- Behind each row of air holes in a generator set's rear wall, this part turns the incoming air upward and sends rain back out.
- Each row passes 1.2 m³/s through 0.109 m² of holes.
- Datum: the wall's inner face, the centre line and the lower edge of the holes. The holes reach up to 145 mm and 538 mm to each side. The next row may start 258 mm higher.
- The wall has rivet holes for it 19 mm below the datum edge, at 0 and 475 mm each side.
- Separate cheeks close its ends 548 mm from the centre line.
- An electrical cabinet stands 168 mm behind the wall. A foam lining under the part needs some of that depth.
- Outdoor air, -15 to 40 °C, with driven rain.
- 750 a year, five in each set.

Air should pass and water should not, so the hood makes the air climb. Its floor starts 4 mm below the holes and rises at 45° to 146 mm, 150 mm behind the wall. Rain that blows in level hits this slope and runs back to the holes. From there the back stands upright to 190 mm. With the fan at rest, a drop from the top hole must rise 45 mm in 150 mm, or 17°, to get over it.

The air leaves through a slot of 150 × 1,096 mm, or 0.164 m². That is half as much again as the holes, and the speed falls from 11 to about 7 m/s. A 2 mm drop falls at only about 6.5 m/s, so while the set runs, the air lifts splashes and finer drops over the back: the hood doesn't keep out all the rain. The cabinet leaves no depth for a wider, slower slot, so it must itself be sealed against splashes, to IPX4, and the floor below the hoods needs drain holes. The steel ends 151.5 mm behind the wall, which leaves 16 mm to the cabinet for the lining's corner.

One strip of 1.5 mm sheet with two bends does all this. Its 28 mm foot takes three rivets in 5.2 mm holes. They don't seal it: water stands up to 4 mm deep between floor and wall, below the holes, and would seep down behind the foot. So a 3 mm bead of polyurethane sealant, laid on the coated foot just before riveting, runs along its whole 1,096 mm between the bend and the rivets. At each end it turns up 30 mm behind the cheek's flange, since the water stands there too. The model still lacks the cabinet's sealing and the floor's drain holes, of 10 mm; both are asked of those parts' designers. The ends stay open for the cheeks, which are welded on before powder coating.

CAD program (build123d, mm):

```python
"""Hood. Turns the air upward behind a row of grilles and sheds the rain."""

from build123d import *

SHEET = 2
THIN = 1.5
RIVET_D = 5
HOOD_RIVET_Y, HOOD_RIVET_Z = (-475, 0, 475), -19
HOOD_HALF = 548
HOOD_ROOT = -4
HOOD_DEPTH = 150
HOOD_TOP = 190
ADD, CUT = Mode.ADD, Mode.SUBTRACT
X, Y, Z = Vector(1, 0, 0), Vector(0, 1, 0), Vector(0, 0, 1)
WAY = {"X": X, "Y": Y, "Z": Z}


def both(half, middle=0):
    return (middle - half, middle + half)


def grid(us, vs):
    return [(u, v) for u in us for v in vs]


def across(axis, at):
    return {"X": Plane.YZ.offset(at), "Y": Plane.XZ.offset(-at), "Z": Plane.XY.offset(at)}[axis]


def outline(plane, points):
    """A polygon; a third number rounds that corner."""
    with BuildSketch(plane) as sketch:
        Polygon(*[p[:2] for p in points], align=None)
        for u, v, radius in (p for p in points if len(p) == 3):
            fillet(sketch.vertices().sort_by_distance((u, v, 0))[0], radius)
    return sketch.sketch


def pull(sketch, axis, span, mode=ADD):
    extrude(sketch, amount=span[1] - span[0], dir=WAY[axis], mode=mode)


def prism(axis, span, points, mode=ADD):
    pull(outline(across(axis, span[0]), points), axis, span, mode)


def bosses(axis, span, d, centres=((0, 0),), bore=0, mode=ADD):
    with BuildSketch(across(axis, span[0])) as sketch:
        with Locations(*centres):
            Circle(d / 2)
            if bore:
                Circle(bore / 2, mode=CUT)
    pull(sketch.sketch, axis, span, mode)


def holes(axis, span, d, centres=((0, 0),)):
    bosses(axis, span, d, centres, mode=CUT)


def folded(path, t=SHEET, radius=None, flip=False):
    """The section of folded sheet. The path is the face that is outside at the first bend (inside, with flip); the inner radius is t unless given."""
    radius, points = radius or t, [Vector(*p) for p in path]
    legs = [(b - a).normalized() for a, b in zip(points, points[1:])]
    turns = [a.cross(b).Z for a, b in zip(legs, legs[1:])]
    side = 1 if (turns[0] > 0) != flip else -1
    normals = [Z.cross(leg) * side for leg in legs]
    shifts = [normals[0], *((a + b) / (1 + a.dot(b)) for a, b in zip(normals, normals[1:])), normals[-1]]
    outer = [(), *((radius + t * (turn * side > 0),) for turn in turns), ()]
    inner = [(), *((radius + t * (turn * side < 0),) for turn in turns), ()]
    face = [(p.X, p.Y, *r) for p, r in zip(points, outer)]
    back = [(p.X + t * s.X, p.Y + t * s.Y, *r) for p, s, r in zip(points, shifts, inner)]
    return face + back[::-1]


def fold(axis, span, path, t=SHEET, radius=None, flip=False):
    prism(axis, span, folded(path, t, radius, flip))


RIVET_HOLE = RIVET_D + 0.2
HOOD_KNEE = (HOOD_DEPTH, HOOD_ROOT + HOOD_DEPTH)  # the floor rises at 45 degrees

with BuildPart() as part:
    fold("Y", both(HOOD_HALF), [(0, HOOD_RIVET_Z - 13), (0, HOOD_ROOT), HOOD_KNEE, (HOOD_DEPTH, HOOD_TOP)], THIN)
    holes("X", (0, THIN), RIVET_HOLE, grid(HOOD_RIVET_Y, [HOOD_RIVET_Z]))  # a bead of sealant runs between these and the bend

result = part.part
```
